- Holds a robot's steel tool flange on its output shaft.
- Datum: the floor of the recess in the flange's face, on the shaft's axis.
- The recess is 16 mm across and 11 mm deep; the tool's own pilot uses the outer 6 mm.
- The shaft's bore through the floor is 12 mm, with a keyway 4 mm wide reaching 7.8 mm from the axis. The shaft ends 0.5 mm behind the floor.
- An M5 countersunk screw in the shaft's end pulls the flange home with about 5 kN.
- Indoor air, some dust; 100 a year.

The shaft stops short of the floor, so the screw's whole force must cross from the centre to a narrow ring outside the 12 mm bore. A thin washer would dish into that bore. I have 5 mm of depth and use 4.5 mm.

At 15.5 mm across, the washer drops freely into the recess. It bears on about 69 mm² once the keyway is taken off, so 5 kN gives 73 MPa. Shear round the bore's edge is 5,000/(π × 12 × 4.5) = 29 MPa. 42CrMo4 carries both easily.

The countersink, 11.2 mm wide and 2.9 mm deep, sinks the head so that the tool's pilot has a clear recess, and leaves 1.6 mm of straight hole below. It is a plain job for the lathe: turned, parted off, and the seat faced in a collet.

CAD program (build123d, mm):

```python
"""Flange washer. Thick enough to carry the screw's force over the flange's bore"""

from build123d import *

CLEAR = {3: 3.4, 4: 4.5, 5: 5.5, 6: 6.6, 8: 9}  # ISO 273
END_PLATE_D, END_PLATE_T = 15.5, 4.5  # under the flange's screw
UP = (Align.CENTER, Align.CENTER, Align.MIN)


def face_at(z, way=1):
    """The places of holes in a face at z that looks up (1) or down (-1)."""
    return lambda points: Locations(*[Location((x, y, z), (0 if way > 0 else 180, 0, 0)) for x, y in points])


with BuildPart() as washer:
    Cylinder(END_PLATE_D / 2, END_PLATE_T, align=UP)
    chamfer(washer.edges().group_by(Axis.Z)[-1], 0.3)
    with face_at(END_PLATE_T)([(0, 0)]):
        CounterSinkHole(CLEAR[5] / 2, 2.24 * 5 / 2, counter_sink_angle=90)  # ISO 10642

result = washer.part
```
